Lower body of a pool cleaner: it holds the debris and carries the running gear. Lifted, it bears 90 N of wet sand. Chlorine, sun; 30,000 a year.

Millimetres from the pool floor under its middle, y rearward:
- 8 mm axles at y ±144, z 55; wheels 110 × 42 at x ±155. Keepers at x ±88, z 50.7, screws 36 apart.
- Rear axle swings 4° about x −60; both axles have a 10.2 mm pivot stub, up to z 74. Cam at (15, 158.8, 56.5).
- Filter, opening 234 × 411, at z 82; the cover drops over the rim.
- 71 L/min enters below, under a 116 × 42 flap at z 34; screws at y 20, x 0, ±44.
- Four drain plates, windows 108 × 37.5.
- 3 mm latch pins: (±151, ±28, 20.5).
- 5 mm roller pins: (±28.7, −243.5, 70.5).
- Ballast screws: (±136, ±40), z 29.
- Blades: (±82, ±62), z 16. Skids: (±102, ±198), z 26.
- Clip-on brush, at either end: seat 18 wide at x 0, y ±236.2, z 71 to 86.

So many seats in one body, 30,000 times a year, call for a single injection moulding. ASA stands the sun, and most walls are 2.5 mm.

The suction mouth is 104 × 24 mm, which gives 71 L/min a speed of 0.47 m/s. Its lip hangs to 14 mm above the pool floor, 2 mm below the body. Inside, the mouth rises as a chimney to the flap at z 34, 15.5 mm above the inner floor, so that settled dirt lies below the sill.

The axles need tunnels right across, with roofs at z 66. These part the chamber into a basin and two end pockets, and each must drain by itself. So one drain window goes in each end wall and one in each tunnel wall facing the basin.

The front axle lies in close notches. The rear seats leave room for the swing, and one edge sets the axle straight. Corners between walls have 1.2 mm radii, and roots of most bosses 0.8 mm, where there is room. The four skid bosses and the cam's boss have the room, but are drawn with sharp roots: they need the same 0.8 mm before the mould is cut.

The model, in build123d:

```python
"""Tub."""

import math
from bisect import bisect
from functools import cache
from build123d import *

WALL = 2.5
CORNER_R = 1.2
ROOT_R = 0.8
CUT = Mode.SUBTRACT
SIDES = (-1, 1)
CORNERS = [(a, b) for a in SIDES for b in SIDES]
PILOT = 2.4
BOSS = 6.5
WHEEL_D = 110
AXLE_Y = 144
AXLE_Z = WHEEL_D / 2
AXLE_D = 8
SKEW, PIVOT_X, PIVOT_D, PIVOT_DEPTH = 4, -60, 10.2, 8
KEEPER_X = 88
KEEPER_PITCH = 36
KEEPER_Z = 50.7
ADJUSTER_AT = (PIVOT_X + 75, AXLE_Y + 14.8, 56.5)
SIDE_LINE = [(170, 0), (170, 30), (169.5, 56), (167, 82), (161, 108), (152, 138), (140, 171), (126, 200), (113, 219)]
END_LINE = [(113, 219), (104, 224), (88, 229), (63, 235), (32, 237), (0, 237.5)]
HOOD_ROWS = [(0, 157, 90, 5, 0.5), (50, 156, 90, 4.5, 0.48), (85, 152, 89, 3.5, 0.46), (132, 140, 85, 2, 0.44), (188, 119, 75, 1, 0.46), (211, 108, 69, 1, 0.54), (236, 95, 63, 1, 0.66), (270, 76, 55, 1, 0.7)]
ARCH_ROWS = [(0, 20, 120), (45, 56, 120), (58, 73, 120), (69, 83, 120), (82, 96, 120), (93, 109, 122), (107, 120, 125), (122, 127, 128), (138, 130, 129), (155, 130, 127), (171, 126, 122), (186, 118, 117), (200, 107, 112), (210, 95, 108), (218, 82, 104), (226, 66, 100), (270, 20, 100)]
FLANK_X, FLANK_Z, FLANK_SLOPE = 170, 76, 1.42
FLOOR_Z, END_FLOOR_Z, SEAM_GAP = 16, 26, 0.3
WELL_R, WELL_X, WELL_STEP_X = 66.5, 120, 127
TUNNEL_HALF, TUNNEL_Z, TUNNEL_LEAN = 24, 66, 8
RIM_Z, CHAMBER = 82, (116.5, 205, 36)
RECESS_Y, RECESS_LEAN, RECESS_TOP = 191, 15, 71
MOUTH, MOUTH_TOP, LIP_Z, GATE_Y = (52, 12), 34, 14, -24
STRIP_Y = 20
STRIP_SCREWS = (-44, 0, 44)
SPIGOT, SQUEEZED = 5.6, 0.8  # screws through soft pieces bear on spigots, which leave them this share of their thickness
DRAIN_Z, BASIN_DRAIN_Z, DRAIN_WINDOW = 44, 33, (54, -13, 24.5)
BLADE_AT = (82, 62)
BLADE_TURN = 58
BLADE_PITCH = 60
SKID_AT = (102, 198)
BALLAST_X = 136
BALLAST_Z = 29
BALLAST_PITCH = 80
LATCH_HALF, LATCH_PIN, LATCH_LUG_Y, POCKET_X, POCKET_Z, CATCH = 37, (151, 20.5), 28, 138, 75.5, (154, 91.5)
NOSE_LUG_X = 28.7
NOSE_PIN = (-243.5, 70.5)
NOSE_LUG_TOP = [(-234.8, 86), (NOSE_PIN[0] - 4, NOSE_PIN[1] + 3.5)]
HINGE_PIN_D = 3


def slope(degrees):
    return math.tan(math.radians(degrees))


def peg(d, z0, z1, x=0, y=0, draft=0.6):
    """A round boss or core pin, d across at z0, that narrows toward z1."""
    plane = Plane((x, y, z0), z_dir=(0, 0, z1 - z0))
    tip = d / 2 - abs(z1 - z0) * slope(draft)
    return Solid.make_cone(d / 2, tip, abs(z1 - z0), plane) if draft else Solid.make_cylinder(d / 2, abs(z1 - z0), plane)


def ring(points, r=0):
    """A closed outline through points, with round corners."""
    wire = Wire.make_polygon(points)
    return wire.fillet_2d(r, wire.vertices()) if r else wire


def pad(x0, x1, y0, y1, z0, z1, r=0, draft=0.6):
    """A rib, pad or pocket that has these sizes at z0 and narrows toward z1."""
    (x0, x1), (y0, y1) = sorted((x0, x1)), sorted((y0, y1))
    steps = ((z0, 0), (z1, abs(z1 - z0) * slope(draft)))
    return Solid.make_loft([ring([(x0 + e, y0 + e, z), (x1 - e, y0 + e, z), (x1 - e, y1 - e, z), (x0 + e, y1 - e, z)], r and r - e) for z, e in steps], True)


def inside_corners(part, where=lambda x, y, z: True):
    """The edges along which two faces meet in a sharp inside corner; where picks them by their middle, on either side of x = 0 and y = 0."""
    sides, found = {}, []
    for face in part.faces():
        for edge in face.edges():
            sides.setdefault(edge, []).append(face)
    for edge, faces in sides.items():
        middle = edge @ 0.5
        if len(faces) == 2 and where(abs(middle.X), abs(middle.Y), middle.Z):
            first, second = (face.normal_at(middle) for face in faces)
            if first.cross(second).dot(edge % 0.5) < -0.7:
                found.append(edge)
    return found


def outline(runs, place):
    """A closed outline from runs: a single point is a corner, a list of points a smooth curve. place puts each in space."""
    runs = [[Vector(place(*p)) for p in (run if isinstance(run, list) else [run])] for run in runs]
    edges = []
    for run, after in zip(runs, runs[1:] + runs[:1]):
        if len(run) > 1:
            edges.append(Edge.make_spline(run))
        if (run[-1] - after[0]).length > 1e-6:
            edges.append(Edge.make_line(run[-1], after[0]))
    return Wire(edges)


def along_x(runs, x0, x1):
    """A (y, z) outline drawn out from x0 to x1."""
    return Solid.extrude(Face(outline(runs, lambda y, z: (x0, y, z))), (x1 - x0, 0, 0))


def fin(runs, x, thickness):
    """A plate with this (y, z) outline about x; thickness(y, z) gives it its draft."""
    return Solid.make_loft([outline(runs, lambda y, z: (x + s * thickness(y, z) / 2, y, z)) for s in SIDES], True)


def polar(r, degrees):
    return r * math.cos(math.radians(degrees)), r * math.sin(math.radians(degrees))


def across(side, y=0, z=0):
    """The place whose z axis points along +x or -x, through (y, z)."""
    return Location(Plane((0, y, z), x_dir=(0, side, 0), z_dir=(side, 0, 0)))


def lengthwise(side, x=0, z=0):
    """The place whose z axis points along +y or -y, through (x, z)."""
    return Location(Plane((x, 0, z), x_dir=(-side, 0, 0), z_dir=(0, side, 0)))


def octagon(flats, z0, z1, draft=0.6):
    """An eight-sided boss or socket, so wide across its flats at z0, that narrows toward z1."""
    square = pad(-flats / 2, flats / 2, -flats / 2, flats / 2, z0, z1, 0, draft)
    return square & square.rotate(Axis.Z, 45)


def both_ends(*shapes):
    """The shapes, and the same half a turn about z."""
    return [*shapes, *(s.rotate(Axis.Z, 180) for s in shapes)]


def four_corners(*shapes):
    return both_ends(*shapes, *(s.mirror(Plane.YZ) for s in shapes))


def row_at(rows, y):
    """The sizes at y, on a smooth curve through the rows; the body is the same at both ends."""
    y = abs(y)
    k = min(bisect([r[0] for r in rows], y), len(rows) - 1) - 1
    a, b = rows[k], rows[k + 1]
    before, after = rows[k - 1] if k else (-b[0], *b[1:]), rows[min(k + 2, len(rows) - 1)]
    h = b[0] - a[0]
    t = (y - a[0]) / h
    return [(1 + 2 * t) * (1 - t) ** 2 * a[i] + t * t * (3 - 2 * t) * b[i] + h * t * (1 - t) * ((1 - t) * (b[i] - before[i]) / (b[0] - before[0]) - t * (after[i] - a[i]) / (after[0] - a[0])) for i in range(1, len(a))]


def blend(a, b, width):
    """The higher of two surfaces, with a fillet where they are less than width apart."""
    return max(a, b) + max(width - abs(a - b), 0) ** 2 / (4 * width)


def deck(x, y):
    """Height of the cover's outside: hood, facets, flanks and wheel arches."""
    x = abs(x)
    (top, half, crown, fall), (arch, ridge) = row_at(HOOD_ROWS, y), row_at(ARCH_ROWS, y)
    if x <= half:
        return top - crown * (x / half) ** 2
    hull = -blend(-(top - crown - fall * (x - half)), -(FLANK_Z + FLANK_SLOPE * (FLANK_X - x)), 9)
    return blend(blend(hull, arch - 0.75 * blend(ridge - x, 0, 9), 5), 52, 12)


def under(x, y, depth):
    """Height of the surface that lies depth inside the cover's outside."""
    return deck(x, y) - depth * math.hypot(1, (deck(x + 3, y) - deck(x - 3, y)) / 6, (deck(x, y + 3) - deck(x, y - 3)) / 6)


@cache
def below_deck(depth=0):
    """All that lies under the cover's outside, or depth further in."""
    sections = []
    for y in range(-264, 265, 8):
        half = row_at(HOOD_ROWS, y)[1]
        hood = [half * k / 3 for k in range(-3, 4)]
        side = [half + (200 - half) * k / 18 for k in range(19)]
        curves = [[Vector(x, y, under(x, y, depth)) for x in xs] for xs in ([-x for x in side[::-1]], hood, side)]
        corners = [curves[2][-1], Vector(200, y, -20), Vector(-200, y, -20), curves[0][0]]
        sections.append(Wire([*(Edge.make_spline(c, parameters=list(range(len(c)))) for c in curves), *(Edge.make_line(a, b) for a, b in zip(corners, corners[1:]))]))
    return Solid.make_loft(sections)


def plan(z, side_in, end_in, tuck=0):
    """The body's outline at height z, drawn in at the sides and at the ends, and by tuck between the wheels."""
    side = [(x, -y) for x, y in SIDE_LINE[:0:-1]] + SIDE_LINE
    end = END_LINE + [(-x, y) for x, y in END_LINE[-2::-1]]
    runs = [side, end, [(-x, -y) for x, y in side], [(-x, -y) for x, y in end]]
    return outline(runs, lambda x, y: (x * (1 - side_in / SIDE_LINE[0][0]) - math.copysign(tuck * (x / SIDE_LINE[0][0]) ** 6, x), y * (1 - end_in / END_LINE[-1][1]), z))


def tub_hull(wall=0):
    """The tub's outside, which tucks in toward the floor, or the room a wall further in."""
    tuck = lambda z: 12.5 * (max(105 - z, 0) / 90) ** 2.4
    lean = lambda z: (90 - z) * slope(0.9)
    return Solid.make_loft([plan(z, 0.2 * tuck(z) + lean(z) + 1.07 * wall, 0.3 * tuck(z) + lean(z) + 1.07 * wall, 0.8 * tuck(z)) for z in range(10, 151, 20)])


def chamber(out, z0, z1, draft):
    """A prism on the debris chamber's outline, out further outside at z0, that narrows toward z1."""
    def rim(z, e):
        x, y, c = CHAMBER[0] + e, CHAMBER[1] + e, CHAMBER[2] + 0.6 * e
        return ring([(x, c - y, z), (x, y - c, z), (x - c, y, z), (c - x, y, z), (-x, y - c, z), (-x, c - y, z), (c - x, -y, z), (x - c, -y, z)], 14 + e)
    return Solid.make_loft([rim(z0, out), rim(z1, out - abs(z1 - z0) * slope(draft))], True)


def latch_pocket(wall=0):
    """The finger pocket in the cover's flank, or the shell round it."""
    return pad(POCKET_X - wall, 200, -LATCH_HALF - 0.6 - wall, LATCH_HALF + 0.6 + wall, POCKET_Z - wall, 150, 3 + wall, -1)


def wheel_well(wall=0):
    """The room for a wheel, or the shell round it. Its inner wall steps out to make the ledge that the filter lies on."""
    r, flare, step = WELL_R + wall, 9, RIM_Z - WALL + wall
    a, b = polar(r, flare)
    foot = a + (AXLE_Z + b) * slope(flare)
    arch = Wire([Edge.make_three_point_arc((100, AXLE_Y + a, AXLE_Z + b), (100, AXLE_Y, AXLE_Z + r), (100, AXLE_Y - a, AXLE_Z + b)),
                 *Wire.make_polygon([(100, AXLE_Y - a, AXLE_Z + b), (100, AXLE_Y - foot, 0), (100, AXLE_Y + foot, 0), (100, AXLE_Y + a, AXLE_Z + b)], False).edges()])
    return (Solid.extrude(Face(arch), (100, 0, 0)) & pad(WELL_X - 1 - wall, 190, 50, 250, -1, 130, 0, 0.8)) - pad(100, WELL_STEP_X - wall, 40, 184 - wall, step, 135, 0, -0.8)


def underside(wall=0):
    """Floor, axle tunnels, nose recesses, latch recesses and wheel wells: what is cut from under the tub, or the shell round it."""
    a, b, top = AXLE_Y - TUNNEL_HALF - wall, AXLE_Y + TUNNEL_HALF + wall, TUNNEL_Z + wall
    half = [(a - (TUNNEL_Z - FLOOR_Z) * slope(TUNNEL_LEAN) + wall * slope(TUNNEL_LEAN), FLOOR_Z + wall), (a + wall * slope(TUNNEL_LEAN), top), (b, top), (b + 1.2, END_FLOOR_Z + wall), (260, END_FLOOR_Z + wall), (260, -2)]
    floor = along_x([*half, *((-y, z) for y, z in half[::-1])], -195, 195)
    back = lambda z: RECESS_Y + (z - END_FLOOR_Z) * slope(RECESS_LEAN) - wall * 1.04
    recess = Solid.make_loft([ring([(-x, back(z), z), (x, back(z), z), (x + 4, 255, z), (-x - 4, 255, z)]) for x, z in ((88 + wall * 1.2, 20), (60 + wall * 0.6, RECESS_TOP + wall))], True)
    latch = Solid.make_loft([ring([(x - wall, -h, z), (195, -h, z), (195, h, z), (x - wall, h, z)]) for x, z, h in ((152.5, 14, LATCH_HALF + 1.5 + wall), (161, 45, LATCH_HALF + 1.1 + wall), (165, 80, LATCH_HALF + 0.6 + wall))], True)
    channel = pad(LATCH_PIN[0] - 5.5 - wall, LATCH_PIN[0] + 3.2 + wall * 3, -90, 90, 10, 25.5 + wall, 0, 1.5)
    knuckles = pad(LATCH_PIN[0], 165, -LATCH_HALF - 1.3 - wall, LATCH_HALF + 1.3 + wall, 10, 25.5 + wall)
    return [floor, *both_ends(recess, latch, channel, knuckles), *four_corners(wheel_well(wall))]


def drain_places():
    """The tunnels part the chamber into a basin and two pockets. Each pocket drains into its end's recess, and the basin into both tunnels,
    so that the robot empties whichever way it hangs. z points out of the wall, y up it."""
    pocket = Pos(0, -RECESS_Y - (DRAIN_Z - END_FLOOR_Z) * slope(RECESS_LEAN), DRAIN_Z) * Rot(90 + RECESS_LEAN, 0, 0)
    basin = Pos(0, TUNNEL_HALF - AXLE_Y + (TUNNEL_Z - BASIN_DRAIN_Z) * slope(TUNNEL_LEAN), BASIN_DRAIN_Z) * Rot(90 + TUNNEL_LEAN, 0, 0)
    return [Rot(0, 0, turn) * place for place in (pocket, basin) for turn in (0, 180)]


def blade_places():
    return [Pos(a * BLADE_AT[0], b * BLADE_AT[1], FLOOR_Z) * Rot(0, 0, a * b * BLADE_TURN + (a < 0) * 180) for a, b in CORNERS]


def takes_radius(x, y, z):
    """The tub's corners are rounded, but for the narrow ones at the chamber's slanted walls, those that the latches fill, and those above the rim."""
    slanted = 73 < x < CHAMBER[0] and 169 < y < 210 or 62 < x < 73 and 200 < y < 210
    filled = x > CATCH[0] + 0.5 and y < LATCH_HALF + 2
    above_rim = x > 100 and y > 200 and z > 100
    return not (slanted or filled or above_rim)


@cache
def make_tub():
    inside = FLOOR_Z + WALL
    with BuildPart() as room:
        add(tub_hull(WALL))
        add(underside(WALL), mode=CUT)
        wall = chamber(2.6, RIM_Z, 12, -0.6) + four_corners(pad(110, 118.4, 160, 174.2, RIM_Z, 20, 0, -0.6))
        add(wall - chamber(0.6, RIM_Z + 1, 11, 0.6), mode=CUT)  # the debris chamber's wall
    with BuildPart() as tub:
        add(tub_hull())
        add(underside(), mode=CUT)
        add(room.part, mode=CUT)
        fillet(inside_corners(tub.part, takes_radius), CORNER_R)
        add(below_deck(WALL + SEAM_GAP), mode=Mode.INTERSECT)
        add(both_ends(latch_pocket(WALL + SEAM_GAP), pad(-18, 18, 230, 240, 91.8, 100)), mode=CUT)  # the rim clears the cover's pockets and notches
        # suction mouth with its lip, its chimney and the bosses of its flap, and the dish that the melt enters by
        x, y = MOUTH
        add(pad(-x - WALL, x + WALL, -y - WALL, y + WALL, FLOOR_Z + 1, MOUTH_TOP, 8, 1))
        add([pad(-x - WALL, x + WALL, -y - WALL, y + WALL, FLOOR_Z + 1, LIP_Z, 8, 1), peg(13, FLOOR_Z + 1, LIP_Z, 0, GATE_Y, 20)])
        add([pad(-x, x, -y, y, LIP_Z - 1, MOUTH_TOP + 1, 5.5, 1), peg(8, inside, LIP_Z + WALL, 0, GATE_Y, 20)], mode=CUT)
        add(pad(STRIP_SCREWS[0], STRIP_SCREWS[-1], STRIP_Y - 1, STRIP_Y + 1, inside - 1, MOUTH_TOP))
        with Locations([(x, STRIP_Y) for x in STRIP_SCREWS]):
            add(peg(BOSS + 0.3, inside - 1, MOUTH_TOP))
            add(peg(PILOT, MOUTH_TOP, MOUTH_TOP - 13), mode=CUT)
        add([place * pad(-DRAIN_WINDOW[0], DRAIN_WINDOW[0], *DRAIN_WINDOW[1:], 1, -3, 3, 0) for place in drain_places()], mode=CUT)
        add(both_ends(pad(-9, 9, END_LINE[-1][1] - 1.3, 250, RECESS_TOP - 1, 86)), mode=CUT)  # seat for the clip-on brush
        # bosses for blades, skids and ballast, and drain holes of the wet corners
        with Locations([place * Pos(s * BLADE_PITCH / 2, 0) for place in blade_places() for s in SIDES]):
            add([peg(BOSS, 1, 10), peg(SPIGOT, 1, -SQUEEZED * WALL, draft=0)])
            add(peg(PILOT, -SQUEEZED * WALL, 8.3), mode=CUT)
        with Locations([(a * SKID_AT[0], b * SKID_AT[1], END_FLOOR_Z) for a, b in CORNERS]):
            add(peg(BOSS, 1, 10))
            add(peg(PILOT, 0, 8.3), mode=CUT)
        with Locations([(a * BALLAST_X, b * BALLAST_PITCH / 2) for a, b in CORNERS]):
            add(peg(8, inside - 1, BALLAST_Z))
            add(peg(2.8, BALLAST_Z, inside, draft=0), mode=CUT)
        add(four_corners(peg(6, FLOOR_Z - 1, inside + 1, 134, 62, 1), peg(5, END_FLOOR_Z - 1, END_FLOOR_Z + 4, 102, 212, 1)), mode=CUT)
        # axle seats: a close notch in front; at the rear, where the pivot carries the weight, room to swing, and an edge on the right that sets the axle straight
        for a, b in CORNERS:
            r, swing = AXLE_D / 2, (abs(a * KEEPER_X - PIVOT_X) + 2) * slope(SKEW)
            ahead, behind, lift = (r + 0.15, r + 0.15, 0) if b < 0 else (r - 0.05, r + swing, 0.3) if a > 0 else (r + swing + 0.3, r + 0.3, 0.3)
            with Locations((a * KEEPER_X, b * AXLE_Y)):
                add(pad(-1.6, 1.6, -KEEPER_PITCH / 2, KEEPER_PITCH / 2, TUNNEL_Z + 1, KEEPER_Z))
                add(pad(-3, 3, -ahead, behind, AXLE_Z + r + lift, KEEPER_Z - 1, 0, -1), mode=CUT)
                with GridLocations(0, KEEPER_PITCH, 1, 2):
                    add(peg(BOSS + 0.3, TUNNEL_Z + 1, KEEPER_Z))
                    add(peg(PILOT, KEEPER_Z, TUNNEL_Z - 2), mode=CUT)
        with Locations([(PIVOT_X, s * AXLE_Y) for s in SIDES]):
            add(peg(PIVOT_D + 2 * WALL, TUNNEL_Z + 1, TUNNEL_Z + PIVOT_DEPTH + WALL))
            add(peg(PIVOT_D + 0.3, TUNNEL_Z, TUNNEL_Z + PIVOT_DEPTH), mode=CUT)
        fillet(inside_corners(tub.part, lambda x, y, z: round(z, 1) in (inside, TUNNEL_Z, TUNNEL_Z + WALL) or round(z, 1) == FLOOR_Z and y < -GATE_Y + 5), ROOT_R)  # roots on the floor and in the tunnels
        x, y, z = ADJUSTER_AT
        add([Pos(x, y) * octagon(7.2, TUNNEL_Z + 1, z), pad(x - 1.1, x + 1.1, y, AXLE_Y + TUNNEL_HALF + 1.5, TUNNEL_Z + 1, z + 2.3)])
        add(peg(PILOT, z, z + 8.5, x, y), mode=CUT)
        # hinge lugs of the latches, and lugs for the roller frame
        x, z = LATCH_PIN
        add(four_corners(pad(x - 6, x + 4, LATCH_LUG_Y - 2.1, LATCH_LUG_Y + 2.1, 26.5, FLOOR_Z + 0.5)))
        add(both_ends(lengthwise(1, x, z) * peg(HINGE_PIN_D + 0.3, -LATCH_HALF, LATCH_HALF, draft=0)), mode=CUT)
        y, z = NOSE_PIN
        for s in SIDES:
            add(fin([*NOSE_LUG_TOP, (y - 3.8, z - 5.2), (-238, z - 5.2), (-234.8, RECESS_TOP + 1)], s * NOSE_LUG_X, lambda _, h: 4 + (h - z) * 0.022))
        add(across(1, y, z) * peg(5.3, -35, 35, draft=0), mode=CUT)
    return tub.part


result = make_tub()
```
